An upright shaft turns at up to 1,800 rpm and drives two couplers in opposition, each 5 mm to either side of the axis. One per machine, 400 a year.

Heights in mm from the middle between the couplers:

- Coupler bearings, 25 × 37 × 7: z 1 to 8 and −1 to −8. Inner rings turn with the shaft.
- Main bearings, 12 × 28 × 8: z −39.5 to −31.5 and 16 to 24. Inner rings turn with the shaft.
- Belt pulley: bore 11.02, z −66.5 to −46.5, held by an M5 set screw.
- Flywheel: z 31.5 to 51.5, bore tapering 1:10 from 11.24 to 9.24, key 3 × 3 × 12 at mid-height with its inner face 3.3 from the axis. An M8 lock nut on a 1.6 washer pulls it down.

Each coupler pulls with about 800 N, in opposite directions. The torque to the flywheel reverses at about 4 N m. All bearings must go on from the ends.

I make this in one piece, because a clamped eccentric could slip under a load that reverses 60 times a second. It is turned from 42CrMo4, with the eccentrics cut on shifted centres and the bearing seats ground to k5, so that the rotating inner rings sit tight.

Between the main bearings the shaft is 14 mm thick. With a 5 mm throw it reaches 12 mm from the eccentric's centre, inside the 12.5 mm radius, so each 25 mm seat is a full round. The couplers pull only 9 mm apart, which leaves about 130 N at each main bearing. Bending is then 130 × 31 / 269 = 15 MPa.

The 14 mm shoulders and two 28 mm collars, each 1 mm thick, touch inner rings only. Below its seat the shaft drops to 11 mm, so the bearing slides up freely; a 1 mm flat there takes the pulley's screw. The top carries the taper, a keyway, a 6.2 mm relief and the M8 thread.

The part in FreeCAD (millimetres):

```python
"""Eccentric shaft. Each bearing slides up to its seat over a thinner end."""

import FreeCAD as App
import Part
from FreeCAD import Vector

UP = Vector(0, 0, 1)
DOWN = Vector(0, 0, -1)
SHEET = 1.5
FOOT_H = 22
BOTTOM = FOOT_H
AXIS_Z = 94
DAMPER_H = 25
BASE_T = 12
BASE_Z = BOTTOM + SHEET + DAMPER_H
DECK = BASE_Z + BASE_T
THROW = 5
ARM_H = 30
MAIN_BEARING = (12, 28, 8)
MAIN_FLANGE = (30.5, 2)
BIG_BEARING = (25, 37, 7)
MAIN_JOURNAL, BIG_JOURNAL = MAIN_BEARING[0] + 0.005, BIG_BEARING[0] + 0.005  # k5
FLOAT, LEAD_IN = 0.5, 0.4  # each upper bearing's flange stands FLOAT clear, so that no screw clamps through the balls
SHIM = (12, 18, 1)
BRIDGE_Z = AXIS_Z + ARM_H / 2 + FLOAT + MAIN_FLANGE[1] + SHIM[2]
BRIDGE_T = 10
SHOULDER_D, COLLAR_D, COLLAR_T = 14, 28, 1
BELT_Z = 33.5
PULLEY_W = 12
PULLEY_HUB_L = 8
PULLEY_SEAT = 11
SHAFT_FLAT = 1
FLYWHEEL_T = 20
FLYWHEEL_Z = BRIDGE_Z + BRIDGE_T + 3
TAPER = 1 / 10
TAIL_D = 8
TAIL_L = 14
TAIL_NECK = (6.2, 2)
KEY_W = 3
KEY_L = 12
KEY_FLOOR = 3.3
SHAFT_END = BELT_Z - PULLEY_W / 2


def turned(*outline):
    """A body of revolution about z, from its (radius, z) corners."""
    points = [Vector(r, 0, z) for r, z in outline]
    face = Part.Face(Part.makePolygon(points + points[:1]))
    return face.revolve(Vector(0, 0, 0), UP, 360)


SHOULDER_LOW, SHOULDER_HIGH = DECK + MAIN_FLANGE[1] - AXIS_Z, BRIDGE_Z - FLOAT - MAIN_FLANGE[1] - AXIS_Z
JOURNAL_LOW, JOURNAL_HIGH = SHOULDER_LOW - MAIN_BEARING[2], SHOULDER_HIGH + MAIN_BEARING[2]
TAPER_END = FLYWHEEL_Z + FLYWHEEL_T - 1 - AXIS_Z
SHAFT_LOW, SHAFT_HIGH = SHAFT_END - AXIS_Z, TAPER_END + TAIL_L
KEY_SEAT = Vector(KEY_FLOOR, 0, FLYWHEEL_Z + FLYWHEEL_T / 2 - AXIS_Z)
FLAT_L, ECCENTRIC_L = PULLEY_W + PULLEY_HUB_L, COLLAR_T + BIG_BEARING[2]


def taper(z):
    """The radius of the flywheel's seat at a height of the shaft."""
    return (MAIN_JOURNAL - TAPER * (z - JOURNAL_HIGH)) / 2


def shaft_key():
    r = KEY_W / 2
    h = KEY_L / 2 - r
    outline = [
        Part.LineSegment(Vector(0, r, -h), Vector(0, r, h)),
        Part.Arc(Vector(0, r, h), Vector(0, 0, h + r), Vector(0, -r, h)),
        Part.LineSegment(Vector(0, -r, h), Vector(0, -r, -h)),
        Part.Arc(Vector(0, -r, -h), Vector(0, 0, -h - r), Vector(0, r, -h)),
    ]
    return Part.Face(Part.Wire([c.toShape() for c in outline])).extrude(Vector(KEY_W, 0, 0))


end, journal, shoulder, tail, neck = PULLEY_SEAT / 2, MAIN_JOURNAL / 2, SHOULDER_D / 2, TAIL_D / 2, TAIL_NECK[0] / 2
part = turned((0, SHAFT_LOW), (end - 0.5, SHAFT_LOW), (end, SHAFT_LOW + 0.5), (end, JOURNAL_LOW - 2), (journal, JOURNAL_LOW), (journal, SHOULDER_LOW),
              (shoulder, SHOULDER_LOW), (shoulder, SHOULDER_HIGH), (journal, SHOULDER_HIGH), (journal, JOURNAL_HIGH), (taper(TAPER_END), TAPER_END),
              (neck, TAPER_END), (neck, TAPER_END + TAIL_NECK[1]), (tail, TAPER_END + TAIL_NECK[1]), (tail, SHAFT_HIGH - 1), (tail - 1, SHAFT_HIGH), (0, SHAFT_HIGH))
for y, way in ((THROW, UP), (-THROW, DOWN)):
    collar = Part.makeCylinder(COLLAR_D / 2, COLLAR_T, Vector(0, y, 0), way)
    eccentric = Part.makeCylinder(BIG_JOURNAL / 2, ECCENTRIC_L, Vector(0, y, 0), way)
    part = part.fuse(collar.fuse(eccentric))
part = part.removeSplitter()
rims = [e for e in part.Edges
        if isinstance(e.Curve, Part.Circle) and abs(e.CenterOfMass.z) > ECCENTRIC_L - 0.1 and e.Curve.Radius > BIG_JOURNAL / 2 - 0.1]
part = part.makeChamfer(LEAD_IN - 0.1, rims)
part = part.cut(Part.makeBox(SHOULDER_D, SHOULDER_D, FLAT_L, Vector(end - SHAFT_FLAT, -SHOULDER_D / 2, SHAFT_LOW)))
part = part.cut(shaft_key().translated(KEY_SEAT))

result = part
Part.show(result)
```
